Design the front flange of a servo motor, which bolts the motor to a machine and holds the front bearing. All depths run back from the mounting plane. The machine has a 95 mm pilot bore, 3 mm or more deep, and four M8 screws at 45° on a 115 mm circle; a hub 80 mm across turns right at the plane. The housing is 100 mm across its flats; its face lies at 10, with an 86 mm bore, M4 threads at (±26, ±44.5) and a 4 mm dowel at (44, -24.5), standing out 4 mm. The bearing, 47 mm across, lies between 12 and 24, with a wave spring needing 2 mm in front of it. A shaft seal 35 mm across and 7 mm wide runs on the 25 mm shaft. Potted windings begin at 28. The bearing brings 614 N, the spring 120 N, the housing 11 N m. Water jets reach the front. Yearly need: 3,000.

The bearing boss is far thicker than the web round it, and it must be sound where the seal and bearing sit. I choose A356, gravity die cast with a riser on the boss, then turned on both sides.

The bearing load is small: 614 / (47 × 12) = 1.1 MPa on the seat. A 4.5 mm web with eight 3 mm ribs joins the boss to the rim and saves metal. The boss is 55 mm across, which leaves about 4 mm round the bearing, and ends at 25.5, clear of the windings.

The hub decides the front. The boss round the seal is faced 1.5 mm behind the plane, and a recess 2 mm deep reaches 82 mm across at the plane. The M4 heads must also stay below the plane, so they sink 5 mm and clamp through the remaining 5 mm. The rear spigot is 7 mm long, with a groove 1.5 mm deep for a 2 mm O-ring.

The part in FreeCAD (millimetres):

```python
"""Flange. z = 0 is the mounting plane and z points toward the machine, so depths are negative; a name that ends in _X is a station on z."""

import math
import FreeCAD as App
import Part
from FreeCAD import Vector

FRAME = 100
EDGE_R = 0.6
FLANGE_T, FLANGE_CORNER = 10, 3
DRAFT, CORE_DRAFT = 1.5, 3
GRAVITY_STOCK = 1
LEAD_IN = 0.5  # chamfer at each seat
PAST = FRAME * 0.72  # a radius beyond the frame's corners
THREADS = {3: (0.5, 2.5, 3.4), 4: (0.7, 3.3, 4.5), 5: (0.8, 4.2, 5.5), 6: (1, 5, 6.6)}
PILOT_D, PILOT_H = 95, 3
MOUNT_PCD, MOUNT_D = 115, 9
FLANGE_RECESS, RECESS_X, BOSS_X = (26, 42), -2, -1.5  # the recess's radii and floor; the faced boss round the seal
FLANGE_WEB, FLANGE_RIBS, RIB_T, RIB_X = 4.5, 8, 3, -14
FRONT_HUB_D, FRONT_HUB_X = 55, -25.5
SPIGOT_D = 86
SPIGOT_L = 7
SPIGOT_PLAY = 0.02
SPIGOT_WALL = 4.5
GROOVE_W = 2.8
GROOVE_DEPTH = 1.5
GROOVE_AT = 3.4
SHIELD_SCREW_AT = [(x, y) for x in (-44, 44) for y in (-24.5, 24.5)]
FLANGE_SCREW_AT = [(x, y) for x in (-26, 26) for y in (-44.5, 44.5)]
FLANGE_SEAT = 5
COUNTERBORE = {4: 7.5, 5: 9}
FRONT_DOWEL_AT = SHIELD_SCREW_AT[2]
DOWEL_OUT = 4
DOWEL_HOLE = 4.1
FRONT_BEARING, FRONT_BEARING_X = (25, 47, 12, 32), -24  # 6005, its rear face; it passes through the stator's bore
SEAL = (25, 35, 7)
SEAL_STOP_D = 31
SEAL_X = BOSS_X - SEAL[2]
WAVE_ROOM = 2
SPRING_FLOOR_X = FRONT_BEARING_X + FRONT_BEARING[2] + WAVE_ROOM


def outline(corners):
    """A closed wire through the corners (point, radius); a radius of 0 leaves the corner sharp."""
    runs = []
    for i, (point, radius) in enumerate(corners):
        if not radius:
            runs.append([point])
            continue
        back = (corners[i - 1][0] - point).normalize()
        ahead = (corners[(i + 1) % len(corners)][0] - point).normalize()
        half = back.getAngle(ahead) / 2
        inward = (back + ahead).normalize()
        reach = radius / math.tan(half)
        runs.append([point + back * reach, point + inward * (radius / math.sin(half) - radius), point + ahead * reach])
    edges = []
    for i, run in enumerate(runs):
        edges.append(Part.LineSegment(runs[i - 1][-1], run[0]).toShape())
        if len(run) == 3:
            edges.append(Part.Arc(*run).toShape())
    return Part.Wire(edges)


def turned(contour):
    """A solid of revolution about z through the points (radius, z); a third number rounds that corner."""
    section = outline([(Vector(corner[0], 0, corner[1]), corner[2] if len(corner) == 3 else 0) for corner in contour])
    return Part.Face(section).revolve(Vector(0, 0, 0), Vector(0, 0, 1), 360)


def ring(bore, outside, z0, z1):
    return turned([(bore / 2, z0), (outside / 2, z0), (outside / 2, z1), (bore / 2, z1)])


def bored(contour):
    """What a boring bar takes out inside the contour."""
    return turned([(0, contour[0][1]), *contour, (0, contour[-1][1])])


def faced(contour, way):
    """What a turning tool takes off outside the contour, at the end that looks along way."""
    beyond = contour[0][1] + way * 5
    return turned([(contour[0][0], beyond), *contour, (contour[-1][0], beyond)])


def drilled(d, depth):
    """A hole down from z = 0 that ends in a 140 degree drill point."""
    return turned([(0, 0), (d / 2, 0), (d / 2, -depth), (0, -depth - d / 2 * math.tan(math.radians(20)))])


def polar(radius, angle):
    return radius * math.cos(math.radians(angle)), radius * math.sin(math.radians(angle))


def diagonals(pcd):
    return [polar(pcd / 2, 45 + 90 * k) for k in range(4)]


def spigot_contour(d, face, way, start_r):
    """End face, lead-in, seat and joint face of a spigot that stands on z = face."""
    r, end = (d - SPIGOT_PLAY) / 2, face + way * SPIGOT_L
    return [(start_r, end), (r - LEAD_IN, end), (r, end - way * LEAD_IN), (r, face), (PAST, face)]


def spigot_groove(d, face, way):
    """Root diameter and the two flanks of the spigot's O-ring groove."""
    middle = face + way * GROOVE_AT
    return d - 2 * GROOVE_DEPTH, middle - GROOVE_W / 2, middle + GROOVE_W / 2


def spigot_cut(d, face, way, start_r):
    root, z0, z1 = spigot_groove(d, face, way)
    return faced(spigot_contour(d, face, way, start_r), way).fuse(ring(root, d + 2, z0, z1))


FLANGE_SPIGOT = (SPIGOT_D, -FLANGE_T, -1, SPIGOT_D / 2 - SPIGOT_WALL - 2)
FLANGE_FACE = [(FLANGE_RECESS[1] - 2, PILOT_H), (PILOT_D / 2 - LEAD_IN, PILOT_H), (PILOT_D / 2, PILOT_H - LEAD_IN), (PILOT_D / 2, 0), (PAST, 0)]
FLANGE_BOSS_FACE = [(0, BOSS_X), (FLANGE_RECESS[0] + 2, BOSS_X)]
FLANGE_HUB_FACE = [(FRONT_BEARING[1] / 2 - 2, FRONT_HUB_X), (FRONT_HUB_D / 2 + 2, FRONT_HUB_X)]
FRONT_SEAT = [(FRONT_BEARING[1] / 2 + 1, FRONT_HUB_X), (FRONT_BEARING[1] / 2, FRONT_HUB_X + 1), (FRONT_BEARING[1] / 2, SPRING_FLOOR_X),
              (SEAL_STOP_D / 2, SPRING_FLOOR_X), (SEAL_STOP_D / 2, SEAL_X + 1)]
SEAL_SEAT = [(SEAL[1] / 2 + LEAD_IN, BOSS_X), (SEAL[1] / 2, BOSS_X - 1), (SEAL[1] / 2, SEAL_X), (SEAL_STOP_D / 2 - 1, SEAL_X)]


def plate_outline(z, inset):
    """The frame's square with its corners cut and rounded, drawn in by inset."""
    side = FRAME / 2 - inset
    end = FRAME / 2 - FLANGE_CORNER - inset * math.tan(math.radians(22.5))
    points = [(side, -end), (side, end), (end, side), (-end, side), (-side, end), (-side, -end), (-end, -side), (end, -side)]
    return outline([(Vector(x, y, z), 2 * EDGE_R - inset) for x, y in points])


def bay_outline(inner, outer, corner, z, inset):
    """The bay between two ribs with its corners rounded, drawn in by inset."""
    pitch = 360 / FLANGE_RIBS
    inner_r, outer_r = inner + corner, outer - corner
    a = math.degrees(math.asin((RIB_T / 2 + corner) / outer_r))
    b = math.degrees(math.asin((RIB_T / 2 + corner) / inner_r))
    arcs = []
    # radius and angle of each corner's centre, then the directions its arc runs between
    for radius, angle, start, end in [(outer_r, a, -90, a), (outer_r, pitch - a, pitch - a, pitch + 90),
                                      (inner_r, pitch - b, pitch + 90, pitch - b + 180), (inner_r, b, b + 180, 270)]:
        centre = Vector(*polar(radius, angle), z)
        arcs.append([centre + Vector(*polar(corner - inset, turn), 0) for turn in (start, (start + end) / 2, end)])
    c1, c2, c3, c4 = arcs
    far = Vector(*polar(outer - inset, pitch / 2), z)
    near = Vector(*polar(inner + inset, pitch / 2), z)
    curves = [Part.Arc(*c1), Part.Arc(c1[2], far, c2[0]), Part.Arc(*c2), Part.LineSegment(c2[2], c3[0]),
              Part.Arc(*c3), Part.Arc(c3[2], near, c4[0]), Part.Arc(*c4), Part.LineSegment(c4[2], c1[0])]
    return Part.Wire([curve.toShape() for curve in curves])


def flange_casting():
    stock = GRAVITY_STOCK
    back, front, pilot_r = -FLANGE_T - stock, PILOT_H + stock, PILOT_D / 2 + stock
    rim_r, rim_end, hub_r, hub_end = SPIGOT_D / 2 + stock, back - SPIGOT_L, FRONT_HUB_D / 2, FRONT_HUB_X - stock
    room_r = SPIGOT_D / 2 - SPIGOT_WALL
    seat_r = FRONT_BEARING[1] / 2 - stock

    height = FLANGE_T + 2 * stock
    plate = Part.makeLoft([plate_outline(back, 0), plate_outline(back + height, height * math.tan(math.radians(DRAFT)))], True, True)
    pilot = turned([(0, 0), (pilot_r + 1, 0), (pilot_r + 1, stock), (pilot_r + 0.2, stock, 0.8), (pilot_r, front), (0, front)])
    rear = turned([(0, -FLANGE_T), (rim_r + 2, -FLANGE_T), (rim_r + 2, back), (rim_r + 0.3, back, 1), (rim_r, rim_end), (room_r + 0.4, rim_end),
                   (room_r + 0.2, RIB_X, 0.8), (hub_r + 0.6, RIB_X, 0.8), (hub_r, hub_end), (0, hub_end)])
    casting = plate.fuse(pilot).fuse(rear).removeSplitter()

    inner, outer = FLANGE_RECESS
    casting = casting.cut(bored([(inner, BOSS_X + stock), (inner + 1.5, RECESS_X, 1.5), (outer - 1.5, RECESS_X, 1.5), (outer, front)]))
    # The bearing's bore is cored from behind; the boss is cast shut in front, to carry a riser
    casting = casting.cut(bored([(seat_r, hub_end), (seat_r - 0.7, SPRING_FLOOR_X - stock, 1)]))

    floor = RECESS_X - FLANGE_WEB
    inset = (floor - RIB_X) * math.tan(math.radians(CORE_DRAFT))
    bay = (hub_r + 1.5, room_r - 0.7, 2.5)
    pocket = Part.makeLoft([bay_outline(*bay, RIB_X, 0), bay_outline(*bay, floor, inset)], True, True)
    pocket = pocket.makeFillet(1.5, [e for e in pocket.Edges if e.CenterOfMass.z > floor - 0.01])
    for k in range(FLANGE_RIBS):
        casting = casting.cut(pocket.rotated(Vector(0, 0, 0), Vector(0, 0, 1), k * 360 / FLANGE_RIBS))
    return casting.removeSplitter()


flange = flange_casting()
for tool in [faced(FLANGE_FACE, 1), faced(FLANGE_BOSS_FACE, 1), spigot_cut(*FLANGE_SPIGOT), faced(FLANGE_HUB_FACE, -1)]:
    flange = flange.cut(tool)
for tool in [bored(FRONT_SEAT), bored(SEAL_SEAT)]:
    flange = flange.cut(tool)
for x, y in diagonals(MOUNT_PCD):
    flange = flange.cut(Part.makeCylinder(MOUNT_D / 2, FLANGE_T + 2, Vector(x, y, -FLANGE_T - 1)))
for x, y in FLANGE_SCREW_AT:
    flange = flange.cut(Part.makeCylinder(THREADS[4][2] / 2, FLANGE_T + 2, Vector(x, y, -FLANGE_T - 1)))
    flange = flange.cut(Part.makeCylinder(COUNTERBORE[4] / 2, FLANGE_T - FLANGE_SEAT + 1, Vector(x, y, FLANGE_SEAT - FLANGE_T)))
dowel_hole = drilled(DOWEL_HOLE, DOWEL_OUT + 1)
dowel_hole.Placement = App.Placement(Vector(*FRONT_DOWEL_AT, -FLANGE_T), App.Rotation(Vector(1, 0, 0), 180))
flange = flange.cut(dowel_hole)

result = flange.removeSplitter()
Part.show(result)
```
